Behind each floating bearing block of a gear pump, a seal divides outlet oil at up to 230 bar from inlet oil, and presses the block forward before pressure builds. It lies in a groove 3 mm wide and 1.6 mm deep whose centre line runs 8.4 mm from two journal axes, 19.5 mm apart, round their outlet side; between them it bends in toward the inlet at 1.4 mm radius, and at 152 degrees from the outlet direction it turns out to the block's 11.5 mm rim, 0.03 mm short of the chamber wall. A flat cover stands 0.025 to 0.075 mm off the block, and a hard strip 0.9 mm square, on the groove's journal side, has to be held against that cover; the oil is mineral, at -20 to +80 °C, and 40,000 seals are needed a year.

Mineral oil in this temperature range suits nitrile rubber, moulded in a two-plate tool to the groove's E shape.

The section is an L. Its upright, 1.2 mm wide and 1.95 mm high, does the sealing: at a mean gap of 0.05 mm it is squeezed to 1.65 mm, or 15%. That falls to 14% at the widest gap, the weak side of this design.

The foot, 0.9 mm wide and 0.9 mm high, runs under the hard strip. Foot and strip together are 1.8 mm high in 1.65 mm of depth, so the rubber holds the strip against the cover.

Both ends stand 0.2 mm proud of the block's rim and press on the chamber wall. Rubber and strip fill about 80% of the groove, which leaves room to bulge.

The part in OpenSCAD (millimetres):

```openscad
// Balance seal. An L in section, at its free height: the cover squeezes it, and its foot holds the backup strip against the cover.

$fn = 96;

MOUNT_Y = 71.9;
SHAFT_Y = MOUNT_Y / 2 - 26.2;
BLOCK_D = 23;
BLOCK_WAIST_R = 3.5;
// balance seal groove: outlet pressure bears on 395 mm2 of the back, opposite its load on the thrust face
E_R = 8.4;
E_W = 3;
E_BIGHT_R = 1.4;
E_END_ANGLE = 152;
BALANCE_W = 1.2;
BALANCE_H = 1.95;
BACKUP_W = 0.9;
FOOT_H = 0.9;
SEAL_END_PROUD = 0.2;  // of the block's rim, to press on the chamber wall
SHAFTS = [[0, SHAFT_Y], [0, -SHAFT_Y]];

function polar(r, angle, about = [0, 0]) = about + r * [cos(angle), sin(angle)];

// The points along the arcs (centre, radius, start, sweep), after the start of the first.
function draw_arcs(arcs) = [
    for (a = arcs)
        let (steps = ceil($fn * abs(a[3]) / 360))
            for (i = [1:steps]) polar(a[1], a[2] + a[3] * i / steps, a[0])
];

// The figure-eight outline, grown by extra, as arcs (centre, radius, start, sweep).
function block_arcs(extra = 0) =
    let (
        reach = BLOCK_D / 2 + BLOCK_WAIST_R,
        waist = asin(SHAFT_Y / reach),
        x = sqrt(pow(reach, 2) - pow(SHAFT_Y, 2)),
        lobe = BLOCK_D / 2 + extra,
        hollow = BLOCK_WAIST_R - extra
    )
    [
        [SHAFTS[0], lobe, -waist, 180 + 2 * waist],
        [[-x, 0], hollow, waist, -2 * waist],
        [SHAFTS[1], lobe, 180 - waist, 180 + 2 * waist],
        [[x, 0], hollow, 180 + waist, -2 * waist]
    ];

module block_outline(extra = 0) {
    polygon(draw_arcs(block_arcs(extra)));
}

function reversed(list) = [for (i = [len(list) - 1:-1:0]) list[i]];

// The arcs' image below the X axis, running the same way round.
function mirrored(arcs) = [
    for (a = reversed(arcs)) [[a[0].x, -a[0].y], a[1], -a[2] - a[3], a[3]]
];

// The balance seal's line at r from the journals, as arcs (centre, radius, start, sweep). Its bight passes between them, and its ends turn out to the rim.
function e_arcs(r) =
    let (
        rim = BLOCK_D / 2,
        reach = E_R + E_BIGHT_R,
        x = -sqrt(pow(reach, 2) - pow(SHAFT_Y, 2)),
        turn = atan2(SHAFT_Y, x),
        upper = [
            [SHAFTS[0], r, -turn, turn + E_END_ANGLE],
            [polar(rim, E_END_ANGLE, SHAFTS[0]), rim - r, E_END_ANGLE + 180, -100]
        ]
    )
    concat(mirrored(upper), [[[x, 0], reach - r, 180 + turn, -2 * turn]], upper);

function e_line(r) =
    let (arcs = e_arcs(r), first = arcs[0])
    concat([polar(first[1], first[2], first[0])], draw_arcs(arcs));

// The band's outline: out along its inner line and back along its outer one.
module e_band(inner_r, width) {
    polygon(concat(e_line(inner_r), reversed(e_line(inner_r + width))));
}

inner_r = E_R - E_W / 2;

module whole() {
    linear_extrude(BALANCE_H)
        intersection() {
            e_band(inner_r, BACKUP_W + BALANCE_W);
            block_outline(SEAL_END_PROUD);
        }
}

module ledge() {
    translate([0, 0, FOOT_H])
        linear_extrude(BALANCE_H)
            e_band(inner_r - 1, BACKUP_W + 1);
}

difference() {
    whole();
    ledge();
}
```
